Pinion for the base drive of a six-axis arm, 1,200 a year. It drives a 53-tooth spur wheel of module 1.5, 20° pressure angle, at 61.5 mm centres.

Take the motor's face as z = 0. The shaft is Ø14 with a 5 × 5 mm key standing to 9 mm from the axis, a shoulder at z = 6 and its end at z = 24, with an M4 thread for a screw and a washer of Ø20, 1.25 mm thick. The wheel's teeth lie from z = 15 to 24.5. A 25×35×6 lip seal sits at z = 6 to 12 and must run on this piece.

Motor torque peaks at 3.8 N m, at up to 6,000 rpm, reversing often. The gears run in grease. The pair's play should be about 0.1 mm, since it shows at the tool.

The centres fix the teeth: 2 × 61.5 / 1.5 = 82 in all, less 53 leaves 29. The pitch radius is 21.75 mm, so 3.8 N m gives 175 N at the teeth. Over a 9.5 mm face that bends them with roughly 35 MPa.

Such a light load needs no hardened teeth. The blank is turned from quenched and tempered 42CrMo4 and finish-hobbed, so no later quench warps the flanks. The teeth are 0.05 mm thin, half of the pair's play.

A Ø25 hub runs from the shaft's shoulder to the teeth and is the seal's track. It is induction hardened there before the teeth are hobbed, and ground together with the bore. The keyway's corners leave about 3 mm of wall under the track.

The pinion ends at z = 24.5, 0.5 mm past the shaft, so the washer clamps the gear and not the shaft's end.

CAD program (CadQuery, mm):

```python
"""S pinion, drawn at its height in the base: the motor's face, the brief's z = 0, is at z = 130 (MOUNT_Z) here."""

import math
import cadquery as cq

LEAD = 0.5
GEAR_M = 1.5
PINION_TEETH = 29
BACKLASH = 0.05  # off the teeth of each gear: the pair runs free until its centres close by 0.14, and its 0.1 comes to 0.04 at full reach
MOUNT_Z = 130
GEAR_Z = 145
GEAR_TOP = 154.5
DECK_Z = 157
DECK_TOP = 172

SHAFT = 14
SHOULDER = 6
HUB_D = 25
KEY_W, KEY_DEEP = 5, 3  # width and depth of seat of the shaft's DIN 6885 key


def polar(r, angle):
    return r * math.cos(math.radians(angle)), r * math.sin(math.radians(angle))


def spur_outline(teeth):
    """Involute teeth of 20 degrees, one of them on +x."""
    pitch = GEAR_M * teeth / 2
    base, root, tip = pitch * math.cos(math.radians(20)), pitch - 1.25 * GEAR_M, pitch + GEAR_M + 0.1
    involute = lambda r: math.tan(a := math.acos(min(base / r, 1))) - a
    half = lambda r: math.degrees((math.pi * GEAR_M / 2 - BACKLASH) / (2 * pitch) + involute(pitch) - involute(r))
    radii = [root + (tip - root) * k / 4 for k in range(5)]
    s = cq.Workplane("XY").moveTo(*polar(root, -half(root)))
    for k in range(teeth):
        a, b = 360 * k / teeth, 360 * (k + 1) / teeth
        s = (
            s.spline([polar(r, a - half(r)) for r in radii[1:]], includeCurrent=True)
            .lineTo(*polar(tip, a + half(tip)))
            .spline([polar(r, a + half(r)) for r in radii[-2::-1]], includeCurrent=True)
        )
        if k < teeth - 1:
            s = s.lineTo(*polar(root, b - half(root)))
    return s.close()


def make_s_pinion():
    z0 = MOUNT_Z + SHOULDER
    bore, hub, tip = SHAFT / 2, HUB_D / 2, GEAR_M * (PINION_TEETH + 2) / 2
    blank = (
        cq.Workplane("XZ")
        .polyline([
            (hub - LEAD, z0),
            (hub, z0 + LEAD),
            (hub, GEAR_Z),
            (tip - LEAD, GEAR_Z),
            (tip, GEAR_Z + LEAD),
            (tip, GEAR_TOP - LEAD),
            (tip - LEAD, GEAR_TOP),
            (bore + LEAD, GEAR_TOP),
            (bore, GEAR_TOP - LEAD),
            (bore, z0 + LEAD),
            (bore + LEAD, z0),
        ])
        .close()
        .revolve(360, (0, 0, 0), (0, 1, 0))
    )
    keyway_top = SHAFT / 2 - KEY_DEEP + KEY_W + 0.2
    keyway = (
        cq.Workplane("XY", origin=(0, 0, MOUNT_Z))
        .box(keyway_top, KEY_W, DECK_Z - MOUNT_Z, centered=(False, True, False))
    )
    return blank.intersect(spur_outline(PINION_TEETH).extrude(DECK_TOP)).cut(keyway)


result = make_s_pinion()
```
